A centrifugal governor on a motor shaft opens the start switch near 2,700 rpm. This sliding piece links its weights to the switch. Heights are from the governor base's underside, at rest.

- Shaft: 20 mm; the piece slides on it and turns with it.
- Spring: 25 mm outside, 1.6 mm wire, pushing up at height 26 with about 46 N.
- Two opposite weights: each has a 4 mm thick finger that presses down at height 29, 15.5 to 15.8 mm from the axis, with up to 47 N at 3,450 rpm.
- Base: a pair of forks round each finger, 4.6 mm apart, from 13.5 to 28 mm radius. Their tops, at height 36, must stop the piece after 4 mm.
- Switch: a 5 mm stud head, which doesn't turn, rests on top at height 42.5, 24.7 mm from the axis. The contacts are live and spark.

Plan for 3,000 a year.

Three things act on this piece at different radii, so it is a tube with a disc on top and two tongues at the bottom. The tube's lower rim takes the spring. The 56 mm disc gives the stud a full track and lands on the forks after 4 mm.

The fingers press on the tongues, which are 4 mm wide and run between the forks, so the sleeve turns with the base. A finger's 47 N acts 3.3 mm from the tube: 155 N mm / 6 mm³ = 26 MPa in the 3 mm thick root, little for glass-filled PBT. The plastic also insulates the shaft from the switch, and the V0 grade resists flame beside sparking contacts.

It is injection moulded without slides. Windows in the disc above the tongues let the tool form them straight along the axis; their walls lean 4° where the mould's halves shut. They end 20 mm from the axis, inside the stud's track.

The model, in CadQuery:

```python
"""Governor sleeve. z = 0 is its lower rim, which at rest is at the brief's height 26."""

import math

import cadquery as cq

GOVERNOR_D = 56
PLASTIC = 2.5
SLEEVE_BORE = 20.3
SLEEVE_D = 25
SLEEVE_H = 16.5
TONGUE = (18.5, 4, 3)
SHUT_OFF = 4  # lean of the sleeve's windows where the mould's halves shut on each other


def flared(x, z, length, width, height, angle):
    """A block centred on (x, 0) that stands on z and widens upwards by angle on each side."""
    spread = 2 * height * math.tan(math.radians(angle))
    return (
        cq.Workplane("XY", origin=(x, 0, z))
        .rect(length, width)
        .workplane(offset=height)
        .rect(length + spread, width + spread)
        .loft()
    )


def sleeve_windows():
    """Openings in the disc over the tongues, through which the mould forms them."""
    height = SLEEVE_H - TONGUE[2]
    tube = (  # the tube stands between them
        cq.Workplane("XY", origin=(0, 0, TONGUE[2]))
        .rect(SLEEVE_D - 0.8, SLEEVE_D)
        .extrude(height, taper=1)
    )
    return flared(0, TONGUE[2], 2 * TONGUE[0] + 1, TONGUE[1] + 1, height, SHUT_OFF).cut(tube)


disc = SLEEVE_H - PLASTIC
part = (
    cq.Workplane("XZ")
    .polyline(
        [
            (SLEEVE_BORE / 2 + 0.15, 0),
            (SLEEVE_D / 2, 0),
            (SLEEVE_D / 2 + 0.15, disc),
            (GOVERNOR_D / 2, disc),
            (GOVERNOR_D / 2 - 0.1, SLEEVE_H),
            (SLEEVE_BORE / 2, SLEEVE_H),
        ]
    )
    .close()
    .revolve(360, (0, 0, 0), (0, 1, 0))
    .edges(cq.selectors.RadiusNthSelector(3))  # the corner between tube and disc
    .fillet(0.6)
    .edges(cq.selectors.RadiusNthSelector(-2))  # the disc's upper rim
    .fillet(0.5)
)

# The tongues run in the base's forks and take the weights' fingers
tongue_l = TONGUE[0] - SLEEVE_D / 2 + 1
tongue = flared(TONGUE[0] - tongue_l / 2, 0, tongue_l, TONGUE[1], TONGUE[2], 1)
part = part.union(tongue).union(tongue.rotate((0, 0, 0), (0, 0, 1), 180))

result = part.cut(sleeve_windows())
```
